A hand-launched survey drone has a hull made in two halves that meet on its centre plane. This part closes the front end, where the seam would otherwise meet the first knock of a landing.

Datum: centre of the round socket in the hull's front face.

- Hull face: an oval 60 mm wide, reaching 30 mm above the datum and 24 mm below it. The hull's lines should run on smoothly.
- Socket: 26.2 mm across and 6.1 mm deep, ending on a plywood motor mount.
- Room: up to 35 mm ahead of the face.
- Some owners will later remove the part to fit a nose motor.
- Light knocks on turf; outdoor use.
- 2,000 a year.

The cap has to take knocks, weigh little and be expendable, so I mould it in bead foam. It is solid: the whole piece is only about 36 cm³, and a hollow would save little while making the front easier to crush.

It starts on the hull's 60 × 54 mm oval and closes over 29 mm through elliptical sections. The tip is a blunt oval 3 mm across, because a sharp foam point would crumble at the first touch.

A 26 mm spigot centres it in the socket with about 0.1 mm all round for glue. It is 6.1 mm long and tapers by 1°. The tool parts at the shoulder: the nose narrows forward from there and the spigot narrows backward, so both sides draw freely without a slide. An owner who wants the motor mount cuts the cap off at that same shoulder and digs out the spigot.

The model, in build123d:

```python
"""Nose cap.

x points forward, y to the left and z up. The centre of the socket in the hull's front face is at (230, 0, 61).
"""

import math
from bisect import bisect
from itertools import accumulate
from build123d import *

GLUE = 0.1  # gap of a glue line
DRAFT = 1  # degrees
BODY = [
    (-811, 3, 74, 81, 77, 2, 2),
    (-790, 10, 66, 88, 77, 2, 2),
    (-720, 20, 53, 101, 77, 2.3, 2.3),
    (-620, 32, 36, 118, 78, 2.5, 2.5),
    (-520, 44, 22, 135, 81, 2.7, 2.8),
    (-420, 57, 12, 148, 84, 2.8, 3),
    (-330, 66, 5, 158, 86, 2.8, 3.3),
    (-240, 73, 1, 166, 86, 2.8, 3.5),
    (-150, 76, 0, 170, 85, 2.8, 3.5),
    (-60, 77, 0, 169, 83, 2.8, 3.5),
    (20, 77, 0, 166, 79, 2.6, 3.3),
    (90, 74, 4, 156, 73, 2.4, 3),
    (150, 64, 14, 139, 67, 2.2, 2.6),
    (195, 49, 25, 116, 63, 2.1, 2.3),
    (230, 30, 37, 91, 61, 2, 2),
]
NOSE = [(240, 23, 42, 83), (248, 17, 47, 76), (254, 11, 52, 70), (258, 5, 57, 65), (259, 1.5, 59.5, 62.5)]  # x, half width, bottom, top
CAP_X = BODY[-1][0]
NOSE_Z = BODY[-1][4]
SPIGOT_D, SPIGOT_L = 26, 6  # nose cap's spigot


def rod(d, start, way, length, draft=0):
    plane = Plane(start, z_dir=way)
    return Solid.make_cone(d / 2, d / 2 - length * math.tan(math.radians(draft)), length, plane) if draft else Solid.make_cylinder(d / 2, length, plane)


def station(rows, x):
    """The row at x, on curves that pass through the given rows and never overshoot them."""
    rates = [[(v - u) / (b[0] - a[0]) for u, v in zip(a, b)] for a, b in zip(rows, rows[1:])]
    slopes = [rates[0], *([2 * p * q / (p + q) if p * q > 0 else 0 for p, q in zip(a, b)] for a, b in zip(rates, rates[1:])), rates[-1]]
    k = min(max(bisect([r[0] for r in rows], x) - 1, 0), len(rows) - 2)
    h = rows[k + 1][0] - rows[k][0]
    t = (x - rows[k][0]) / h
    return [(1 + 2 * t) * (1 - t) ** 2 * a + t * (1 - t) ** 2 * h * p + t * t * (3 - 2 * t) * b + t * t * (t - 1) * h * q for a, b, p, q in zip(rows[k], rows[k + 1], slopes[k], slopes[k + 1])]


def between(rows, count=18):
    """More rows, on smooth curves through the given ones."""
    numbered = [(k, *row) for k, row in enumerate(rows)]
    return [station(numbered, k * (len(rows) - 1) / count)[1:] for k in range(count + 1)]


def hoop(x, half, bottom, top, mid, above, below, y=0):
    """A rounded section across x."""
    edges = []
    for high, power in ((top - mid, above), (bottom - mid, below)):
        turns = [k * math.pi / 200 for k in range(201)]
        fine = [Vector(x, y + half * math.copysign(abs(math.cos(t)) ** (2 / power), math.cos(t)), mid + high * abs(round(math.sin(t), 9)) ** (2 / power)) for t in turns]
        run = [0, *accumulate((b - a).length for a, b in zip(fine, fine[1:]))]
        spots = [(bisect(run, s := run[-1] * k / 12) - 1, s) for k in range(1, 12)]
        points = [fine[0], *(fine[i] + (fine[i + 1] - fine[i]) * ((s - run[i]) / (run[i + 1] - run[i])) for i, s in spots), fine[-1]]
        ways = [Vector(0, 0, math.copysign(run[-1] / 12, way * high)) for way in (1, -1)]
        edges.append(Edge.make_spline(points, ways, parameters=list(range(13)), scale=False))
    return Wire(edges)


with BuildPart() as cap:
    add(Solid.make_loft([hoop(*row, NOSE_Z, 2, 2) for row in between([(CAP_X + GLUE, *BODY[-1][1:4]), *NOSE], 15)]))
    add(rod(SPIGOT_D, (CAP_X + GLUE, 0, NOSE_Z), (-1, 0, 0), SPIGOT_L + GLUE, DRAFT))

result = cap.part
```
